- Joins the outer conductor of a thin coaxial cable to three wire loops in a 5.8 GHz antenna on a model aircraft.
- Cable: tinned braid, 1.8 mm across, passing straight through on the centre line.
- Loops: copper wire, 0.8 mm thick. Their ends lie flat on the upper face at 120° to each other, pointing at the centre and stopping 1.2 mm from it.
- All four joints are soldered by hand, one after another, and the first must not let go while the last is made.
- The loops weigh about 0.2 g each and take knocks in crashes.
- 6,000 a year.

Everything here meets by solder, so I want a metal that tins easily and cuts cleanly: brass C260, pierced and blanked from strip in one stroke, then tumbled to take off the burr.

The bore is 1.9 mm, 0.05 mm clear round the 1.8 mm braid. The ring slides on by hand, and the gap is narrow enough for solder to fill. The outside diameter is 4.6 mm. A wire that stops 1.2 mm from the centre then lies on the ring for 1.1 mm, more than its own thickness, which gives the joint some length against knocks. A wider ring would draw more heat from the iron and take longer to solder. At 0.5 mm thick it stays flat under the wires and warms quickly. It has no marks for the angles, so the wires are spaced in a fixture. All four joints lie within about 3 mm of each other, so the iron can melt the first again while the last is made. The ring's size can't prevent that: the fixture must grip the cable, the ring and all three wires until the last joint has set.

CAD program (OpenSCAD, mm):

```openscad
// Antenna ring.

$fn = 96;

ring_d = 4.6;
ring_t = 0.5;
ring_bore = 1.9;

eps = 0.01;

difference() {
    cylinder(d = ring_d, h = ring_t);
    translate([0, 0, -eps])
        cylinder(d = ring_bore, h = ring_t + 2 * eps);
}
```
